Where a cold head's drive rod leaves the crankcase for the cylinder, this seal keeps helium from leaking past it. The rod is hardened steel, ground to 11.96 mm, and slides 25 mm each way at 72 cycles a minute without oil. The seal sits in an 18 mm bore between a bush, taken as datum, and a retainer 4.5 mm above it, together with a rubber O-ring of 2.5 mm cord that presses it inwards. Gas above swings from 7 to 21 bar while 7 bar stays below, at 10 to 40 °C; 400 are needed a year, plus service spares.

Rubber alone would wear on a dry rod, so the sliding part is a thin sleeve of filled PTFE and the O-ring only supplies the pressure. The sleeve is turned with an 11.96 mm bore, the same as the rod.

Its outside is 14 mm. That leaves 2 mm to the wall of the 18 mm bore and squeezes the 2.5 mm cord by 20%. The sleeve's wall is then 1 mm, thin enough for the O-ring to press it onto the rod as it wears.

Length is 4.4 mm, which leaves 0.1 mm under the retainer. The upper 1.4 mm taper to 13 mm, so the O-ring can be slid on without being cut by the edge. The taper faces up because the higher pressure pushes the O-ring down, onto the 3 mm of full diameter.

The model, in CadQuery:

```python
"""Rod seal. A thin sleeve that its O-ring presses on the rod."""

import cadquery as cq

SLEEVE_LEAD_IN, SLEEVE_LEAD_L = 0.5, 1.4  # 20 degrees, where a thin PTFE seal meets its O-ring
ROD_D = 12
ROD_FIT = ROD_D - 0.04
ROD_SEAL_D = 14
ROD_SEAL_L = 4.4

land = ROD_SEAL_L - SLEEVE_LEAD_L
result = (
    cq.Workplane("XZ")
    .moveTo(ROD_FIT / 2, 0)
    .lineTo(ROD_SEAL_D / 2, 0)
    .lineTo(ROD_SEAL_D / 2, land)
    .lineTo(ROD_SEAL_D / 2 - SLEEVE_LEAD_IN, ROD_SEAL_L)  # the O-ring goes on here; the gas pushes it to the other end
    .lineTo(ROD_FIT / 2, ROD_SEAL_L)
    .close()
    .revolve(360, (0, 0, 0), (0, 1, 0))
)
```
